Inside the base of a robot arm, a bundle of loose cables 30 mm thick must be gripped before it rises through the turning axis. Design the bracket that holds it.

It stands on the base's 2 mm bottom plate. Take the datum midway between the plate's two 4.5 mm holes, on its top face; the holes lie at y = ±8. The bundle runs along x with its centre 66 mm above the plate. Grip it with a cable tie 4.6 mm wide, between x = 15 and x = 35.

The turning axis is at x = -26. Plate and bracket are fitted together from below, and the bracket passes through a 138 mm round opening about that axis.

The bundle can pull with 50 N either way along x. It is dry inside, with some grease off the cables. One per arm, 800 a year.

The pull acts 66 mm above the plate, so the foot of the bracket sees 50 × 66 = 3,300 N mm. A strip of S235 with two bends gives a foot, an upright and a tongue from one laser-cut blank.

At 36 mm wide and 2.5 mm thick, the bottom of the upright is stressed to 3,300 / 37.5 = 88 MPa. Across the two holes it is at most 117 MPa, half of yield. In 1.5 mm sheet the section across the holes could reach 326 MPa, over the yield of 235.

The tongue's top is 51 mm up, which puts a 30 mm bundle at the right height. Two notches narrow it to 12 mm over a length of 6 mm, centred at x = 25. The tie sits in this neck and can't slide along. The inner bend radius equals the sheet thickness, and the upright stands 11 mm from the holes, so M4 nuts lie flat. The far corners are 62 mm from the turning axis and pass the opening.

The model, in CadQuery:

```python
"""Base cable bracket."""

import cadquery as cq

CLEAR = {3: 3.4, 4: 4.5, 5: 5.5, 6: 6.6, 12: 13.5}

BRACKET_PITCH = 16
BRACKET_W, BRACKET_HEEL, BRACKET_TOE, BRACKET_TONGUE, BRACKET_NECK = 36, 6, 11, (12, 22), (11, 17)
TALL_BRACKET = (48.5, 2.5)  # rise, t


def make_cable_bracket(rise, t):
    """A foot with two screws, a riser, and a tongue that the harness is tied to."""
    toe, (width, length) = BRACKET_TOE, BRACKET_TONGUE
    bracket = (
        cq.Workplane("XZ")
        .moveTo(-BRACKET_HEEL, 0)
        .lineTo(toe - t, 0)
        .tangentArcPoint((toe + t, 2 * t), relative=False)
        .lineTo(toe + t, rise - t)
        .tangentArcPoint((toe + 2 * t, rise), relative=False)
        .lineTo(toe + length, rise)
        .lineTo(toe + length, rise + t)
        .lineTo(toe + 2 * t, rise + t)
        .tangentArcPoint((toe, rise - t), relative=False)
        .lineTo(toe, 2 * t)
        .tangentArcPoint((toe - t, t), relative=False)
        .lineTo(-BRACKET_HEEL, t)
        .close()
        .extrude(BRACKET_W / 2, both=True)
    )

    neck_x = toe + (BRACKET_NECK[0] + BRACKET_NECK[1]) / 2
    notch_y = (width / 2 + BRACKET_W) / 2
    notches = (
        cq.Workplane("XY")
        .workplane(offset=rise - 1)
        .pushPoints([(neck_x, notch_y), (neck_x, -notch_y)])
        .rect(BRACKET_NECK[1] - BRACKET_NECK[0], BRACKET_W - width / 2)
        .extrude(4)
    )
    screws = (
        cq.Workplane("XY")
        .workplane(offset=-1)
        .pushPoints([(0, BRACKET_PITCH / 2), (0, -BRACKET_PITCH / 2)])
        .circle(CLEAR[4] / 2)
        .extrude(4)
    )
    return bracket.cut(notches).cut(screws)


result = make_cable_bracket(*TALL_BRACKET)
```
